At the head of each ladder frame in a corner rack, a short rail ties the rear upright to the front leg and keeps them from racking when someone pulls at the top with 100 N. Take the upright's front edge and the level tops of both posts as datum: the leg's inner edge is 81.2 mm away at 25 mm down and leans 10° toward the upright as it rises. Both posts are 25 mm thick and have round-ended mortises, 8 x 30 mm and 26 mm deep, square to their edges and centred 31 mm down. The rail's top is to lie flush with the posts, in a heated room, and 1,200 are used a year.

Glued tenons with shoulders resist racking, so I want a deep rail. It is acacia, 50 mm high and 25 mm thick like the posts, sawn, tenoned at both ends and lacquered.

The rear shoulder is square. The front one is cut at 10° to lie flat on the leg, and its tenon leans by the same angle to enter the leg squarely.

With the top flush, the rail's middle is 25 mm down but the mortises are 31 mm down. Both tenons therefore sit 6 mm below the middle. The rail still covers 4 mm below each mortise, so no opening shows.

The tenons are 7.8 x 29.5 mm, which leaves 0.2 mm across and 0.5 mm along for glue and alignment. They are 25 mm long and stop 1 mm short of the mortise floor.

The part in CadQuery (millimetres):

```python
"""Top rail, along x from the upright's front edge; z = 0 is the rail's middle, 25 mm below the tops of the posts."""

from math import cos, radians, tan
import cadquery as cq

HEIGHT = 1480
FRAME_WIDTH = 440  # left frame at the floor; with the corner post each side is 452.5, and the feet are 640 apart
THICK = 25
UPRIGHT_WIDTH = 50  # beyond the inner corner
LEG_WIDTH = 40
RAIL_HEIGHT = 50
LEAN = 10
EASE = 1  # long edges of the planed stock
REBATE = THICK / 2  # houses the left upright in the corner post
MORTISE_WIDTH = 8
MORTISE_LENGTH = 30
TENON_LENGTH = 25
TOP_SET_DOWN = 6  # keeps the top mortises away from the ends of legs and uprights
GLUE_PLAY, END_PLAY = 0.2, 0.5  # across and along a mortise, so that six tenons enter at once
SHELF_THICK = 16
SHELF_RADIUS = {1: 355, 2: 290, 3: 235, 4: 190, 5: 155}
LOWEST_TOP = 130
GAPS = (360, 300, 240, 200)  # clear, from the bottom up
PAD_HEIGHT = 5
COS, TAN = (f(radians(LEAN)) for f in (cos, tan))
TIERS = list(SHELF_RADIUS)
TOP_RAIL = len(TIERS) + 1
SHELF_TOP = {n: LOWEST_TOP + sum(gap + SHELF_THICK for gap in GAPS[:n - 1]) for n in TIERS}
RAIL_MIDDLE = {n: top - RAIL_HEIGHT / 2 for n, top in {**SHELF_TOP, TOP_RAIL: HEIGHT}.items()}
SET_DOWN = {n: TOP_SET_DOWN if n == TOP_RAIL else 0 for n in RAIL_MIDDLE}
TOE = FRAME_WIDTH - REBATE
HEEL = TOE - LEG_WIDTH / COS
RAIL_LENGTH = {n: HEEL - (z - PAD_HEIGHT) * TAN - UPRIGHT_WIDTH for n, z in RAIL_MIDDLE.items()}


def tenon_form(length, play=0, end_play=0):
    """The round-ended form of a tenon or a mortise, along +x."""
    return (
        cq.Workplane("YZ")
        .slot2D(MORTISE_LENGTH - end_play, MORTISE_WIDTH - play, 90)
        .extrude(length)
    )


tier = TOP_RAIL

length, down = RAIL_LENGTH[tier], SET_DOWN[tier]
half = RAIL_HEIGHT / 2
tenon = tenon_form(TENON_LENGTH, GLUE_PLAY, END_PLAY)
rail = (
    cq.Workplane("XZ")
    .polyline([(0, -half), (length + half * TAN, -half), (length - half * TAN, half), (0, half)])
    .close()
    .extrude(THICK / 2, both=True)
    .edges("|X")
    .fillet(EASE)
    .union(tenon.rotate((0, 0, 0), (0, 0, 1), 180).translate((0, 0, -down)))
    .union(tenon.rotate((0, 0, 0), (0, 1, 0), -LEAN).translate((length + down * TAN, 0, -down)))
)

result = rail
```
